Where a vehicle's side window ends and the painted panel below it begins, both edges need something to rest on. Two steel uprights stand 302 mm apart, face to face, and the rail goes between them. The two skins leave a 4 mm gap at the seam, and a single bead of elastic adhesive, 32 mm wide and 4 mm thick, carries and seals both edges. The rail's outer face must be level with the uprights' outer faces, which lie 4 mm behind the skins. A passenger may lean on the glass with 1 kN. We'll need 100 a year, for outdoor use.

The bead decides the height. A 40 mm high box section with rounded corners keeps a flat of 35.5 mm, so the full 32 mm of adhesive has a seat with a little room for the gun to wander.

Depth follows from the push on the glass. At mid-span 1 kN makes 1,000 × 0.302 / 4 = 76 N m. A section 20 mm deep with a 1.5 mm wall has a modulus of 1.12 cm³ in that direction, so the stress is 68 MPa, low for S235.

The rail is a plain sawn length of 302 mm without holes, welded at both ends and powder coated with the frame. The seam lies on its centre line, so each skin gets an equal share of the bead.

The part in FreeCAD (millimetres):

```python
"""Waist rail."""

import FreeCAD as App
import Part
from FreeCAD import Vector

ROUND_Y = 1120
TUBE = (40, 40, 1.5)
POST_Y = 758
END_HOOP_Y = ROUND_Y - TUBE[0] / 2
WAIST_RAIL = (20, 40, 1.5)


def rounded_rectangle(w, h, r):
    """A face w by h in XY, centred on the origin, with corners of radius r."""
    x, y = w / 2, h / 2
    a, b = x - r, y - r
    up = Vector(0, 0, 1)
    return Part.Face(Part.Wire([
        Part.makeLine(Vector(x, -b, 0), Vector(x, b, 0)),
        Part.makeCircle(r, Vector(a, b, 0), up, 0, 90),
        Part.makeLine(Vector(a, y, 0), Vector(-a, y, 0)),
        Part.makeCircle(r, Vector(-a, b, 0), up, 90, 180),
        Part.makeLine(Vector(-x, b, 0), Vector(-x, -b, 0)),
        Part.makeCircle(r, Vector(-a, -b, 0), up, 180, 270),
        Part.makeLine(Vector(-a, -y, 0), Vector(a, -y, 0)),
        Part.makeCircle(r, Vector(a, -b, 0), up, 270, 360),
    ]))


def section(size):
    """A box section (width, height, wall)."""
    w, h, wall = size
    outer = rounded_rectangle(w, h, 1.5 * wall)
    inner = rounded_rectangle(w - 2 * wall, h - 2 * wall, 0.5 * wall)
    return outer.cut(inner).Faces[0]


SHORT_CANT = (POST_Y + TUBE[0] / 2, END_HOOP_Y - TUBE[0] / 2)
size = WAIST_RAIL
length = SHORT_CANT[1] - SHORT_CANT[0]

result = section(size).translated(Vector(0, 0, -length / 2)).extrude(Vector(0, 0, length))
Part.show(result)
```
